The horizontal tail of a slow 14 g toy bird slides from the front onto a 2 mm upright fin. The fin has a slot for a 2 mm sheet, open at the front and ending 16 mm behind the tail's nose; ahead of the nose the body can bed another 14 mm, 3 mm wide. All distances run aft along the sheet, which rises 18°. A rudder hinges about the upright line at 69 mm and swings 28° each way, with a 7.5 mm wide actuator around its hinge. Owners must be able to set pitch trim by hand, up to 10° either way, and have it stay. Air load is at most the bird's weight, 0.14 N. Quantity is 200,000 a year.

Light foam sheet creases and stays where it is bent, so the trim needs no hinge. Each elevator is a flap of the same sheet, about 11 mm deep and 23 mm wide, freed by a 0.5 mm slit at each end. One die cuts everything from 2 mm sheet.

The plan is two rounded lobes, 110 mm across and 86 long. They join over the first 16 mm, which fills the fin's slot. Behind that a 2.05 mm slot takes the fin, so the sheets interlock, and a tang 14 mm long ties the nose into the body. From 53 mm aft the slot opens into a V. It leads the fin in during assembly and then clears the actuator and rudder: at 82 mm the swung rudder reaches about 7.5 mm out, and the V is 13.5 mm to each side.

CAD program (CadQuery, mm):

```python
"""Tailplane."""

import cadquery as cq

GLUE_GAP = 0.05
SHEET = 2
SHEET_SLOT = SHEET + GLUE_GAP  # width of the slot that takes the fin
TAIL_BRIDGE = 16
TANG_LENGTH, TANG_WIDTH = 14, 3  # the tailplane's tang fills the fin's slot and is bedded in the body
LOBE_FRONT = [(0, 3), (4, 11.5), (21, 27), (45, 43), (67, 53.5), (77, 55), (83, 51), (86, 42)]
LOBE_REAR = [(86, 42), (85.3, 28), (82, 13.5)]
TAIL_NOTCH = [(62, 5), (53, SHEET_SLOT / 2)]  # it also leads the fin in
ELEVATOR_ROOT = 74
ELEVATOR_ENDS = (18, 41.5)
ELEVATOR_SLIT = 0.5


def tailplane():
    """Two lobes on a bridge with a tang at its nose, a slot for the fin, and a slit at each end of each elevator."""
    x, y = LOBE_REAR[-1]
    corner = cq.selectors.BoxSelector((x - 1, y - 1, -SHEET), (x + 1, y + 1, SHEET), boundingbox=True)
    slits = (
        cq.Workplane("XY")
        .pushPoints([(ELEVATOR_ROOT - 1, out) for out in ELEVATOR_ENDS])
        .box(20, ELEVATOR_SLIT, 2 * SHEET, centered=(False, True, True))
    )
    return (
        cq.Workplane("XY")
        .moveTo(*LOBE_FRONT[0])
        .spline(LOBE_FRONT[1:], includeCurrent=True)
        .threePointArc(*LOBE_REAR[1:])
        .polyline(
            [
                *TAIL_NOTCH,
                (TAIL_BRIDGE, SHEET_SLOT / 2),
                (TAIL_BRIDGE, 0),
                (-TANG_LENGTH, 0),
                (-TANG_LENGTH, TANG_WIDTH / 2),
                (0, TANG_WIDTH / 2),
            ],
            includeCurrent=True,
        )
        .close()
        .extrude(SHEET / 2, both=True)
        .edges(corner)
        .fillet(2)
        .cut(slits)
        .mirror("XZ", union=True)
    )


result = tailplane()
```
